One of two upright plates that form the backbone of a driverless cart. Datum: x rearward from the drive axle, z up from the floor.

- Carries half of a 500 kg load, at worst all at x 0, between supports at x -225 and 582.
- The rear support is a caster under a 10 mm deck, which is welded under the plate from x 487 rearward, with its top at z 145.
- Deck underside at z 232; ground line at z 20.
- An 80 mm square gearmotor crosses at x 0, z 100. It enters from below and swings 12 mm up and 8 down.
- Its brake's 6 mm release rod crosses at x 90, z 37, and swings 17 mm up and 11 down.
- Four 5 mm bulkheads drop on from above, centred at x -470.5, -187.5, 111.5 and 484.5; their own slots end at z 202.
- Pivot pin, 20 mm, at x -225, z 62, in line with a second support.
- End covers leave room up to z 243, as far as 610 mm either way from x 7.
- The 190 kg cart is hoisted by four points near its ends.
- Hands reach the edges during service.
- 1,200 a year.

The gearmotor decides this plate. It comes in from below, so the arch is open at the bottom, 108 mm wide, and reaches up to z 158. Up to z 63 its foot runs on to x 100 for the release rod, whose top swings up to z 57. Over the arch that leaves a bridge of 74 x 6 mm. Half the load at x 0 gives 398 N m, and over 5,480 mm³ that is 73 MPa, comfortable for S355.

Laser cutting makes the outline, windows and slots in one step, with no tool to pay for. The slots are 5.5 mm wide and run up from z 202, so each bulkhead drops in and stands in place for welding.

Beyond the end bulkheads the plate runs on as horns under the covers, to 585 mm either way from x 7. Each has a 22 mm eye for a shackle, which lifts about 470 N.

Welding pulls the frame, so the pivot's hole is cut small and reamed in line with its partner afterwards. Outlines and windows get a 0.3 mm edge break for the fitters' hands.

CAD program (build123d, mm):

```python
"""Spine plate. Runs the whole length; the gearmotor rises into its arch, and the bulkheads drop into its slots."""

from math import cos, inf, radians, sin
from build123d import *

SKIRT_Z = 20
DECK_Z, DECK_T = 235, 3
MID_X = 7                                   # middle of the body, behind the axle
END_EDGE = 471
END_Z = 245
END_T = 2
BAY_X = 114                                 # where the battery bays begin
SPINE_FLANGE_X = (176, 406)
SPINE_SCREW_X, SPINE_SCREW_Z = (196, 386), 213
EDGE_BREAK = 0.3                            # brushed on the plates that a hand meets and the tumbler can't take
FRAME_TOP = DECK_Z - DECK_T
SPINE_T = 6
BULKHEAD_T = 5
THICK_T = 10
SLOT_PLAY, SLOT_Z = 0.5, 202                # spine plates and bulkheads are slotted into each other at this height
WINDOW_R = 12
END_WALL_IN = END_EDGE + 2 * END_T
END_WALL_OUT = END_WALL_IN + BULKHEAD_T
FRONT_X, REAR_X = MID_X - END_WALL_IN, MID_X + END_WALL_IN
MID_WALL_X = (-190, -185)
BAY_WALL_X = (BAY_X - BULKHEAD_T, BAY_X)
HORN_TOP_END, HORN_END = 535, 585           # the spine plates run on under the end covers
LIFT_EYE, LIFT_EYE_D = (510, 205), 22       # x, z; four shackles lift the vehicle once its end covers are off
MOTOR_ARCH_HALF, MOTOR_ARCH_Z = 54, 158
GROMMET_HOLE, GROMMET_Z = 18, 38
CASTER_H = 135
WHEEL_D = 200
AXLE_Z = WHEEL_D / 2
RELEASE_R = 110
RELEASE_ANGLE = 35
RELEASE_AT = (RELEASE_R * cos(radians(RELEASE_ANGLE)), -RELEASE_R * sin(radians(RELEASE_ANGLE)))
PIVOT_X = -225
PIVOT_Z = 62
PIN_D = 20
LUG_R = 26
BOX_X = 291
PLUG_AT = (152, -53)
SIDES = (-1, 1)


def outline(corners, plane=Plane.XY):
    """A polygon; a third number at a corner is its radius."""
    with BuildSketch() as sketch:
        Polygon(*[c[:2] for c in corners], align=None)
        for x, y, radius in [c for c in corners if len(c) == 3]:
            fillet(sketch.vertices().sort_by_distance((x, y, 0))[0], radius)
    face = sketch.face()
    return plane * Sketch([face if face.normal_at().Z > 0 else -face])


def window(u, v, radius=WINDOW_R):
    """Takes a rounded window out of the open sketch, between two values each way."""
    with Locations((sum(u) / 2, sum(v) / 2)):
        RectangleRounded(abs(u[1] - u[0]), abs(v[1] - v[0]), radius, mode=Mode.SUBTRACT)


def notch(u, v):
    with Locations((sum(u) / 2, sum(v) / 2)):
        Rectangle(abs(u[1] - u[0]), abs(v[1] - v[0]), mode=Mode.SUBTRACT)


def circles(places, d):
    with Locations(*places):
        Circle(d / 2, mode=Mode.SUBTRACT)


def break_edges(skins, below=inf):
    """Breaks the outlines and windows of the open part's two skins; round holes stay as they are cut."""
    rims = [edge for face in skins for wire in face.wires() if len(wire.edges()) > 1 for edge in wire.edges()]
    chamfer([edge for edge in rims if rims.count(edge) == 1 and edge.bounding_box().max.Z < below], EDGE_BREAK)


def two_faces(plate):
    return plate.faces().sort_by(SortBy.AREA)[-2:]


def about(size, centre=0):
    return (centre - size / 2, centre + size / 2)


brushed = True

horn_z, deck_top = END_Z - END_T, CASTER_H + THICK_T
half = [(END_WALL_OUT, SKIRT_Z), (END_WALL_OUT, deck_top), (HORN_END, deck_top), (HORN_END, deck_top + 8), (HORN_TOP_END, horn_z, 10),
        (END_WALL_OUT, horn_z), (END_WALL_OUT, FRAME_TOP)]
with BuildPart() as plate:
    with BuildSketch(Plane.XZ):
        add(outline([(MID_X + c[0], *c[1:]) for c in half] + [(MID_X - c[0], *c[1:]) for c in half[::-1]]))
        for wall in (MID_WALL_X, BAY_WALL_X, (REAR_X, REAR_X + BULKHEAD_T), (FRONT_X - BULKHEAD_T, FRONT_X)):
            notch(about(BULKHEAD_T + SLOT_PLAY, sum(wall) / 2), (SLOT_Z, END_Z))
        window(about(2 * MOTOR_ARCH_HALF), (-MOTOR_ARCH_Z, MOTOR_ARCH_Z), 25)
        window((0, RELEASE_AT[0] + 10), (0, AXLE_Z + RELEASE_AT[1] + 26), 8)     # brake release rod
        notch((SPINE_FLANGE_X[0] - DECK_T, SPINE_FLANGE_X[1] + DECK_T), (FRAME_TOP - DECK_T / 2, DECK_Z))        # clears the deck's fold
        window((-258, -202), (PIVOT_Z + LUG_R, 124))     # motor cables
        window((-420, -285), (76, 176))                  # driver supply and signals
        for x in ((190, 280), (302, 392)):
            window(x, (84, 184))
        for x in ((126, 172), (410, 456)):               # bay vents
            window(x, (192, 220), 4)
        circles([(PIVOT_X, PIVOT_Z)], PIN_D)
        circles([(MID_X + s * LIFT_EYE[0], LIFT_EYE[1]) for s in SIDES], LIFT_EYE_D)
        circles([(BOX_X + s * PLUG_AT[0], GROMMET_Z) for s in SIDES], GROMMET_HOLE)
        circles([(x, SPINE_SCREW_Z) for x in SPINE_SCREW_X], 5)
    extrude(amount=SPINE_T / 2, both=True)
    if brushed:
        break_edges(two_faces(plate))

result = plate.part
```
